A leg hold-down rides on the front upright of a weight bench. This part joins its arm to the upright. Positions are from the axis of a 10 mm cross pin.
- The upright is a tube 69.85 mm wide and 50.8 mm deep, centred on the pin, with 4 mm corners. The pin passes through its sides.
- A boss 19 mm across stands 20 mm out from the middle of its rear face. The part must move past it, and come off forwards when the pin is out.
- Wear pads 1 mm thick and 70 mm high are glued between part and upright, on the front and both sides.
- The arm, a 50.8 mm square tube, is welded on in front at pin height and rises forward at 25.5 degrees.
- Legs push up or down with 1,500 N, 199 mm ahead of the pin.
- 2,000 a year, used indoors.

The boss rules out a closed sleeve, so this is a U, open at the rear. I laser cut it from 4.76 mm S235 and fold it on a press brake, with the inside radius equal to the thickness.

Inside, the cheeks are 73.25 mm apart, which leaves 0.7 mm a side over the wear pads. The web has 0.3 mm. The tighter web matters because it stops the arm from turning: 1,500 N x 199 mm is 299 Nm, taken by the pin and the web pad's edge 35 mm away, at about 8.5 kN. Each cheek then bears on the pin at some 90 MPa.

The arm's slanted end is 56 mm high, so a height of 72 mm leaves nearly 8 mm above and below for the weld. The web bends between arm and cheeks, and 3 mm plate would see two and a half times the stress. The pin holes are 10.5 mm. The cheeks end 28 mm behind the pin with 2 mm rounded corners.

The model, in FreeCAD:

```python
"""Slider. A bent U along Y, with its web under z = 0. Y points up and Z to the rear; the pin's axis is at y = 0, z = SLIDER_WEB. It is open at the rear, and comes off the upright once the pin is out."""

import FreeCAD as App
import Part
from FreeCAD import Vector

WIDE = 69.85
DEEP = 50.8
SHEET = 3.04
PLATE = 4.76
HOLE_D = 10.5
SLIDER_H, SLIDER_REAR, SLIDER_R = 72, 28, 2
SLIDER_T = PLATE  # its web takes the arm's moment
PAD_T = 1
WEB_PLAY = 0.3
CHEEK_PLAY = 0.7
SLIDER_IN, SLIDER_WEB = WIDE + 2 * (PAD_T + CHEEK_PLAY), DEEP / 2 + PAD_T + WEB_PLAY  # between the cheeks; from the pin to the web


def trough(width, length, height, z, r):
    """A block along Y that stands on z, with its two long lower edges rounded."""
    block = Part.makeBox(width, length, height, Vector(-width / 2, -length / 2, z))
    edges = [e for e in block.Edges if e.BoundBox.ZMax < z + 0.01 and e.BoundBox.YLength > 1]
    return block.makeFillet(r, edges)


def channel(inside, leg, length, t=SHEET):
    """A U bent from sheet, along Y, with its web under z = 0."""
    inner = trough(inside, length, leg, 0, t)
    return trough(inside + 2 * t, length, leg + t, -t, 2 * t).cut(inner)


leg = SLIDER_WEB + SLIDER_REAR
pin_hole = Part.makeCylinder(HOLE_D / 2, 2 * SLIDER_IN, Vector(-SLIDER_IN, 0, SLIDER_WEB), Vector(1, 0, 0))
slider = channel(SLIDER_IN, leg, SLIDER_H, SLIDER_T)
corners = [e for e in slider.Edges if e.BoundBox.ZMin > leg - 0.01 and e.BoundBox.XLength > 1]
slider = slider.makeFillet(SLIDER_R, corners).cut(pin_hole)

result = slider
Part.show(result)
```
